A wheel is needed for the third of four reductions in a servo. It is carried by a hardened pinion whose teeth are ground down to a 9.22 mm stub, 3.0 mm long, standing up from a shoulder; take that shoulder as z = 0. The wheel must pass 1.25 N m to the stub when the servo stalls, with no key.

It is driven by an 11-tooth pinion of module 0.3, shift +0.5, 20 degree pressure angle, on an axis 9.6 mm away, with teeth from z = -0.2 to 3.0. Over that pinion hangs a fixed bush flange, 5 mm across, with its face at z = 3.1. On the opposite side a 6.8 mm shaft stands 11.75 mm off. The gears run in grease at up to 186 rpm. Quantity: 4,000 a year.

The centre distance settles the teeth: 2 × 9.6 / 0.3 = 64, less 11, leaves 53. The shift is -0.5 to match the pinion, and the tip circle is 16.2 mm, which passes the nearby shaft with 0.25 mm to spare.

At stall the teeth carry 1.25 N m / 7.95 mm = 157 N. I use nearly all the height for them: the wheel is 2.9 mm thick and stays 0.2 mm under the bush flange, which its rim overlaps. The steel is 16MnCr5, turned, hobbed and case-hardened.

The bore is plain and round, 9.2 mm, so it can be ground after hardening. It goes 0.02 mm tight on the stub, whose teeth bite like a knurl. Both faces are ground too, so the wheel sits square on the shoulder. The ring between bore and tooth roots is 2.8 mm thick. A 0.1 mm chamfer opens the bore on the shoulder's side.

CAD program (build123d, mm):

```python
"""Third wheel, drawn upside down: the face at the top, z = 2.9, seats on the pinion's shoulder."""

import math
from collections import namedtuple
from build123d import *

EDGE = 0.1
Gear = namedtuple("Gear", "module teeth shift tip_d")
FINE = 0.3
PRESSURE_ANGLE, BACKLASH = 20, 0.015  # the backlash comes off each gear of a mesh, and leaves room for the quench
WHEEL_3 = Gear(FINE, 53, -0.5, 16.2)
WHEEL_3_BORE = 9.2
Z_BUSH = 23.6
END_FLOAT = 0.1
STUB_PROUD = 0.1  # the third pinion stands above its wheel and takes the thrust, so that the teeth clear the bush of gear 2
Z_WHEEL_3 = (20.5, Z_BUSH - END_FLOAT - STUB_PROUD)
UP = (0, 0, 1)


def polar(radius, degrees):
    return radius * math.cos(math.radians(degrees)), radius * math.sin(math.radians(degrees))


def height(span):
    return span[1] - span[0]


def turned(points):
    """Half section of a round piece, from (radius, z) corners."""
    with BuildSketch(Plane.XZ) as section:
        with BuildLine():
            Polyline(*points, close=True)
        make_face()
    return section.sketch


def tooth_gaps(gear, backlash=BACKLASH):
    """The spaces between involute teeth, with round roots. One tooth points along +x."""
    angle, pitch_r = math.radians(PRESSURE_ANGLE), gear.module * gear.teeth / 2
    base_r, root_r = pitch_r * math.cos(angle), pitch_r - gear.module * (1.25 - gear.shift)
    form_r = math.hypot(base_r, max(0, pitch_r * math.sin(angle) - gear.module * (1 - gear.shift) / math.sin(angle)))
    outer_r = gear.tip_d / 2 + 0.01
    thickness = gear.module * (math.pi / 2 + 2 * gear.shift * math.tan(angle)) - backlash

    def flank(radius, side):
        roll = math.acos(base_r / radius)
        half_tooth = thickness / (2 * pitch_r) + math.tan(angle) - angle - math.tan(roll) + roll
        return polar(radius, side * (180 / gear.teeth - math.degrees(half_tooth)))

    with BuildSketch() as gap:
        with BuildLine():
            for side in (-1, 1):
                ThreePointArc(*(flank(form_r + share * (outer_r - form_r), side) for share in (0, 0.4, 1)))
            ThreePointArc(flank(form_r, -1), (root_r, 0), flank(form_r, 1))
            ThreePointArc(flank(outer_r, -1), (outer_r, 0), flank(outer_r, 1))
        make_face()
    with BuildSketch() as gaps:
        with PolarLocations(0, gear.teeth, 180 / gear.teeth):
            add(gap.sketch)
    return gaps.sketch


def barrel(diameter, length, edge=EDGE):
    """Outside of a plain round with both edges broken, upward from z = 0."""
    return [(diameter / 2 - edge, 0), (diameter / 2, edge), (diameter / 2, length - edge), (diameter / 2 - edge, length)]


def bore(diameter, length, lower=0, upper=0):
    """Inside of a ring, downward from its top, with a chamfer at either mouth."""
    r = diameter / 2
    return [*([(r + upper, length)] if upper else []), (r, length - upper), (r, lower), *([(r + lower, 0)] if lower else [])]


def toothed(gear, section, width):
    """A turned blank with teeth from z = 0 up."""
    with BuildPart() as part:
        revolve(turned(section), Axis.Z)
        extrude(tooth_gaps(gear), width, dir=UP, mode=Mode.SUBTRACT)
    return part.part


gear = WHEEL_3
width = height(Z_WHEEL_3)
hole_d = WHEEL_3_BORE

result = toothed(gear, [*barrel(gear.tip_d, width), *bore(hole_d, width, upper=EDGE)], width)
```
